A profile rail lies along the top of a welded gantry beam and needs a straight seat there. The beam is a steel tube, 120 mm wide on top with a 4 mm wall, too thin and too uneven to carry the rail directly. The rail is 2,800 mm long and 28 mm wide, with 35 M8 screws at 80 mm pitch, the first 40 mm from its end; they reach 11 mm below the rail's foot. Its guide blocks run with their undersides 6 mm above that foot. One block brings up to 3 kN down, and the carriage pushes up to 2 kN sideways. It works indoors, under a bellows. Two beams a machine make 40 a year.

A thin tube can't be milled flat or hold an M8 thread, so a bar of S235 is welded on and machined afterwards, when the welding has done its bending.

The seat is 12 mm thick. That holds the screws' whole 11 mm of thread, and the drill and tap can run on into the tube's wall. Thirty-five M8 threads follow the rail's 80 mm pitch.

Along one edge stands a shoulder, 4 mm wide and 2 mm high. The rail is pushed against it, which makes it straight and takes side force in that direction: 2,000 N over 100 mm of shoulder is 10 MPa. The other way, the clamped screws hold it by friction. At 2 mm high it passes 4 mm below the guide blocks.

The bar is 32 mm wide, just the rail and the shoulder. It is 2,770 mm long, 15 mm short of the rail at each end. Sawn flat bar needs no other shaping before it is welded.

The model, in CadQuery:

```python
"""Beam rail pad."""

import cadquery as cq

# GUIDE_30
w, pitch, count, screw, pad_w = 28, 80, 35, 8, 32
PAD_T, SHOULDER_W, SHOULDER_H, PAD_INSET = 12, 4, 2, 15  # pads are milled after welding

edge, length = w / 2 + SHOULDER_W, count * pitch - 2 * PAD_INSET

pad = cq.Workplane("XY").center(0, edge - pad_w / 2).rect(length, pad_w).extrude(PAD_T)
shoulder = (
    cq.Workplane("XY")
    .center(0, edge - SHOULDER_W / 2)
    .rect(length, SHOULDER_W)
    .extrude(PAD_T + SHOULDER_H)
)
holes = (
    cq.Workplane("XY")
    .rarray(pitch, 1, count, 1)
    .circle(screw / 2)
    .extrude(PAD_T + SHOULDER_H)
)

result = pad.union(shoulder).cut(holes)
```
